- Last wheel of a toy's gear train and moving half of its slip clutch. It drives a hub and must ride up 0.7 mm when the mechanism is held.
- Datum: hub axis, gearbox middle z = 0.
- Driving pinion: 12 teeth, module 0.6, 20°, shifted out by 0.3 module; axis 18.95 away; teeth from z = -6 to -1.6.
- A wheel on the same axis as that pinion, tip radius 11.2, lies directly above it, from z = -1.6 up.
- Reduction wanted: 4.25 to 1.
- Hub: 10 across, with a flange whose face lies at z = -5.9. It has twelve V teeth, 0.8 high, 45° flanks, out to radius 7.6.
- Spring: 12.4 outside, presses down with 11 N from z = -1.6.
- Gearbox walls 16.2 from the axis.
- Slips at 0.12 N m; greased; 100,000 a year.

12 teeth times 4.25 gives 51. With the profile shifted inward by 0.3 module to suit the pinion, the tip radius is 15.7 mm, which leaves about half a millimetre to the walls.

The gear has to lift without leaving mesh or touching the wheel above. Its rim is 3 mm thick, from z = -5.8 to -2.8. Riding up 0.7 mm, it still lies wholly on the pinion and keeps 0.5 mm below that wheel.

The spring's seat is a raised ring 13.2 mm across and 1.2 mm high. It passes beside the wheel with about 1.1 mm to spare.

At slip a tooth carries 120 / 15.3 = 7.8 N, about 15 MPa with a form factor of 0.3. Moulded acetal takes that, and slides on the hub and the V teeth.

The bore is 10.1 mm, so the gear is free on the hub. Only the twelve grooves in its underside drive. They are 0.8 mm deep, so that the V teeth bear on their flanks.

The part in CadQuery (millimetres):

```python
"""Output gear. From the gearbox's middle. It is loose on the hub: only the grooves in its underside drive."""

from math import acos, cos, degrees, pi, radians, sin, tan
import cadquery as cq

GAP = 0.1
MODULE = 0.6
SHIFT = 0.3
BACKLASH = 0.12
PRESSURE = 20
OUTPUT_Z = 51
WHEEL_T = 2.5
LEVEL = 3
FIRST_LEVEL = 6.9
OUTPUT_T, OUTPUT_GAP = 3, 1.2  # the gap over the output gear lets it lift off the clutch
HUB_D = 10
HUB_PLAY = 0.1
CROWN_R = 7.6
SPRING_SEAT = (13.2, 1.2)
V_COUNT, V_H, V_TOP = 12, 0.7, 0.6  # flanks of 45 degrees


def polar(r, angle):
    return (r * cos(radians(angle)), r * sin(radians(angle)))


OUTPUT_TOP = FIRST_LEVEL - 2 * LEVEL - WHEEL_T - OUTPUT_GAP


def teeth(count, z):
    """Involute outline with round roots and a tooth on +x; wheels are shifted in."""
    shift, angle = -SHIFT, radians(PRESSURE)
    pitch = MODULE * count / 2
    base = pitch * cos(angle)
    root, foot, tip = [pitch + MODULE * (shift + height) for height in (-1.35, -1.1, 1)]
    thick = MODULE * (pi / 2 + 2 * shift * tan(angle)) - BACKLASH / 2

    def half(r):
        roll = acos(min(base / r, 1))
        return degrees(thick / 2 / pitch + tan(angle) - angle - tan(roll) + roll)

    middle, pace = (foot + tip) / 2, 360 / count
    outline = cq.Workplane("XY", origin=(0, 0, z)).moveTo(*polar(foot, -half(foot)))
    for k in range(count):
        at = k * pace
        outline = (
            outline.threePointArc(polar(middle, at - half(middle)), polar(tip, at - half(tip)))
            .lineTo(*polar(tip, at + half(tip)))
            .threePointArc(polar(middle, at + half(middle)), polar(foot, at + half(foot)))
            .threePointArc(polar(root, at + pace / 2), polar(foot, at + pace - half(foot)))
        )
    return outline.close()


def crown_tooth(high, radius, z):
    """One of the clutch's V teeth, on +x and out to radius, from the output gear's underside."""
    foot = V_TOP / 2 + V_H + GAP
    disc = cq.Workplane("XY", origin=(0, 0, z - GAP)).circle(radius).extrude(high + GAP)
    return (
        cq.Workplane("YZ", origin=(HUB_D / 2 - 0.5, 0, z))
        .polyline([(-foot, -GAP), (foot, -GAP), (foot - GAP - high, high), (high + GAP - foot, high)])
        .close()
        .extrude(radius)
        .intersect(disc)
    )


under = OUTPUT_TOP - OUTPUT_T
gear = (
    teeth(OUTPUT_Z, under)
    .extrude(OUTPUT_T)
    .faces(">Z")
    .workplane(origin=(0, 0, 0))
    .circle(SPRING_SEAT[0] / 2)
    .extrude(SPRING_SEAT[1])
    .faces(">Z")
    .workplane(origin=(0, 0, 0))
    .hole(HUB_D + HUB_PLAY)
    .edges(cq.selectors.NearestToPointSelector((0, 0, under)))
    .chamfer(0.2)
)

groove = crown_tooth(V_H + GAP, CROWN_R + 2 * GAP, under)
for k in range(V_COUNT):
    gear = gear.cut(groove.rotate((0, 0, 0), (0, 0, 1), 360 * k / V_COUNT))

result = gear
```
